Half of a closed capsule round a transformer core; two identical halves meet at mid-length.

- Core: ring of 38 bore, 62 outside, 30 long, with sharp edges. Its magnetic quality suffers under pressure.
- A foam cushion on each end of the core, 40 bore and 60 outside, works at 0.35 thick.
- Eighty turns of 1.5 mm enamelled copper are pulled tight round the closed capsule, then varnished. No varnish may get in.
- The winding shuttle and later layers need the bore: keep it at Ø34 or more. Outside at most Ø66, closed length at most 34.
- Up to 120 °C, flame retardant, insulating.
- 10,000 a year.

The cap takes the winding's squeeze so that the core doesn't. It is a ring-shaped trough, injection moulded in glass-filled, flame-retardant PBT, which stays stiff at coil temperature.

Walls are 1.1 mm, which keeps the bore at 34.8 and the outside at 65.2. The trough is 15.35 deep, so two caps leave 30.7: the core plus two cushions at 0.35. Side clearance to the core is 0.5 mm at the seam and about 0.3 at the floor, because the walls lean 0.7° to leave the mould.

The outer edges are rounded to 1.3 mm, so the wire bends round them without cutting its enamel. The rims are plain and flat, and a line of glue between them closes the seam against varnish. One shape serves both ends.

The model, in build123d:

```python
"""Core cap."""

from build123d import *

PLAY = 0.1
CAP_WALL, CAP_DRAFT = 1.1, 0.7
CAPPED = (34.8, 65.2, 32.9, 1.2)

bore, outside, length, corner = CAPPED
with BuildPart() as part:
    for wall, mode in ((0, Mode.ADD), (CAP_WALL, Mode.SUBTRACT)):
        with BuildSketch(Plane.XZ) as section:
            with Locations(((bore + outside) / 4, 0)):
                Trapezoid((outside - bore) / 2 - 2 * wall, length / 2 - wall, 90 - CAP_DRAFT, align=(Align.CENTER, Align.MIN))
            fillet(section.vertices().group_by(Axis.Y)[-1], corner + PLAY - wall)
        revolve(mode=mode)

result = part.part
```
